Design the rod that joins an air piston to a tool plate and slides in greased 6 mm bronze bushes at up to 0.5 m/s. From its front end, it enters a 6.1 mm pilot 2 mm deep, where an M3 screw reaches 7.3 mm into it, with 6 mm free behind the plate for a 5 mm spanner; at 119 mm it needs a shoulder for a sleeve and piston, both bored 3.5 mm and together 9.6 mm long, the piston having a 90 degree countersink 4.7 mm across at its rear. The piston pushes with 63 N and pulls with 40 N, a side load bends the rod by 270 N·mm and end blows by 500 N·mm near the plate, the outward stop catches the sleeve with 0.033 J, and the rod is inserted front end first through a rubber lip seal; 10,000 a year.

Stainless 304 needs no plating under the seal. The rod is turned and then ground to 5.97 mm, which leaves 0.03 mm of play in the bushes. The end blows decide: at the flats, less the threaded hole, they give 500 / 17 mm³ = 29 MPa.

The front end has a 0.8 mm lead-in at 20 degrees, and the spanner flats run out at the same angle, so the lip seal rides up both. The flats are 5 mm apart and 6.1 mm long before they run out, of which 4.1 mm stand clear of the pilot. The M3 thread is 8.5 mm deep, 1.2 mm more than the screw uses.

At the rear, a 3.47 mm spigot carries sleeve and piston. Its end has a 2.5 mm hole, so that the thin rim can be flared into the countersink. The flare uses up 0.3 mm of the rim's length: the spigot is turned 9.9 mm long with the hole 1.8 mm deep, and riveting leaves 9.6 mm and 1.5 mm, as drawn. The flare draws the stack against the shoulder and needs no nut. Anaerobic compound on the spigot keeps air from passing through its 0.03 mm of play in the piston. The flare's hold against the outward blow is to be tested.

The part in CadQuery (millimetres):

```python
"""Piston rod, drawn riveted. Along z from the front end, which enters the tool plate (the yoke). With riveted = False, the flare's metal stands out as a longer spigot."""

import math
import cadquery as cq

STROKE = 80
ROD_SIZE = 6
PITCH = {3: 0.5, 4: 0.7, 5: 0.8}  # ISO metric coarse threads
BREAK = 0.15  # countersinks of tapped holes, beyond the thread
DRILL_POINT = 140
BODY_L = 47 + STROKE
REAR_SEAT_L = 2.4
YOKE_GAP = 6
PILOT_L = 2
SCREW_THREAD = 3
BUFFER_H = 2.2
POCKET_L = 1.5
BUFFER_PROUD = BUFFER_H - POCKET_L
PISTON_BORE = 3.5
PISTON_LAND, PISTON_GROOVE_W = 0.8, 2
PISTON_L = 3 * PISTON_LAND + 2 * PISTON_GROOVE_W
MAGNET_T = 2
HOLDER_FLANGE_T = 1
HOLDER_L = HOLDER_FLANGE_T + MAGNET_T + 0.2  # the sleeve, not the brittle magnet, bears the rivet's load
O_GROOVE_W = 1.3
O_LAND = 0.8
NOSE_L = 2 * O_LAND + O_GROOVE_W
PLUG_NOSE_L = NOSE_L + 0.1  # of the plug that closes the bore behind the piston
REAR_CLEARANCE = 0.3  # left between the piston and the buffer on that plug when the rod is fully in
ROD_X = -YOKE_GAP - PILOT_L
PLUG_X = BODY_L - REAR_SEAT_L - PLUG_NOSE_L
PISTON_X = PLUG_X - BUFFER_PROUD - REAR_CLEARANCE - PISTON_L
HOLDER_X = PISTON_X - HOLDER_L
ROD_D = ROD_SIZE - 0.03
ROD_L = HOLDER_X - ROD_X
ROD_LEAD_L, ROD_LEAD_ANGLE = 0.8, 20
ROD_THREAD_L, ROD_DRILL_L = 8.5, 10.5
FLATS, FLATS_L, FLATS_R = 5, 6.5, 2.4  # for a 5 mm spanner; they run out at the lead-in's angle, so the rod seal rides up
SPIGOT_D, SPIGOT_L = PISTON_BORE - 0.03, HOLDER_L + PISTON_L
RIVET_HOLE_D, RIVET_HOLE_L = 2.5, 1.5  # the spigot's end is hollow, and flares at about 1.3 kN
RIVET_D, RIVET_MOUTH_D = 4.7, 3.4  # outside and inside of the flare, whose cone draws the piston tight


def core(thread):
    """Tap drill."""
    return thread - PITCH[thread]


def point_length(d):
    return d / 2 / math.tan(math.radians(DRILL_POINT / 2))


def tapped_hole(thread, thread_l, drill_l):
    """The room of a countersunk tapped hole, from z = 0 upward."""
    r, core_r = thread / 2, core(thread) / 2
    return (
        cq.Workplane("XZ")
        .polyline([(0, 0), (r + BREAK, 0), (r, BREAK), (r, thread_l), (core_r, thread_l), (core_r, drill_l), (0, drill_l + point_length(2 * core_r))])
        .close()
        .revolve(360, (0, 0, 0), (0, 1, 0))
    )


def rivet_allowance():
    """The length of hollow spigot that the flare uses up."""
    def countersink(d, mouth_d):
        depth = (mouth_d - d) / 2
        return depth**2 * (d / 2 + depth / 3)
    return 4 * (countersink(SPIGOT_D, RIVET_D) - countersink(RIVET_HOLE_D, RIVET_MOUTH_D)) / (SPIGOT_D**2 - RIVET_HOLE_D**2)


riveted = True

hole = tapped_hole(SCREW_THREAD, ROD_THREAD_L, ROD_DRILL_L)
rivet_at = ROD_L + SPIGOT_L
lead_angle = math.radians(ROD_LEAD_ANGLE)

# the spigot's end, from its outside to its hole
if riveted:
    spigot_end = [
        (SPIGOT_D / 2, rivet_at - (RIVET_D - SPIGOT_D) / 2),
        (RIVET_D / 2, rivet_at),
        (RIVET_MOUTH_D / 2, rivet_at),
        (RIVET_HOLE_D / 2, rivet_at - (RIVET_MOUTH_D - RIVET_HOLE_D) / 2),
    ]
else:
    spigot_top = rivet_at + rivet_allowance()
    spigot_end = [(SPIGOT_D / 2, spigot_top), (RIVET_HOLE_D / 2, spigot_top)]

floor = rivet_at - RIVET_HOLE_L
rod = (
    cq.Workplane("XZ")
    .polyline([
        (0, 0),
        (ROD_D / 2 - ROD_LEAD_L * math.tan(lead_angle), 0),
        (ROD_D / 2, ROD_LEAD_L),
        (ROD_D / 2, ROD_L),
        (SPIGOT_D / 2, ROD_L),
        *spigot_end,
        (RIVET_HOLE_D / 2, floor),
        (0, floor - point_length(RIVET_HOLE_D)),
    ])
    .close()
    .revolve(360, (0, 0, 0), (0, 1, 0))
    .cut(hole)
)

ramp = (ROD_SIZE - FLATS / 2) / math.tan(lead_angle)
setback = FLATS_R * math.tan(lead_angle / 2)  # from the corner to the ends of its rounding
flat = (
    cq.Workplane("XZ")
    .moveTo(FLATS / 2, 0)
    .lineTo(ROD_SIZE, 0)
    .lineTo(ROD_SIZE, FLATS_L + ramp)
    .lineTo(FLATS / 2 + setback * math.sin(lead_angle), FLATS_L + setback * math.cos(lead_angle))
    .tangentArcPoint((FLATS / 2, FLATS_L - setback), relative=False)
    .close()
    .extrude(ROD_SIZE, both=True)
)

result = rod.cut(flat).cut(flat.mirror("YZ"))
```
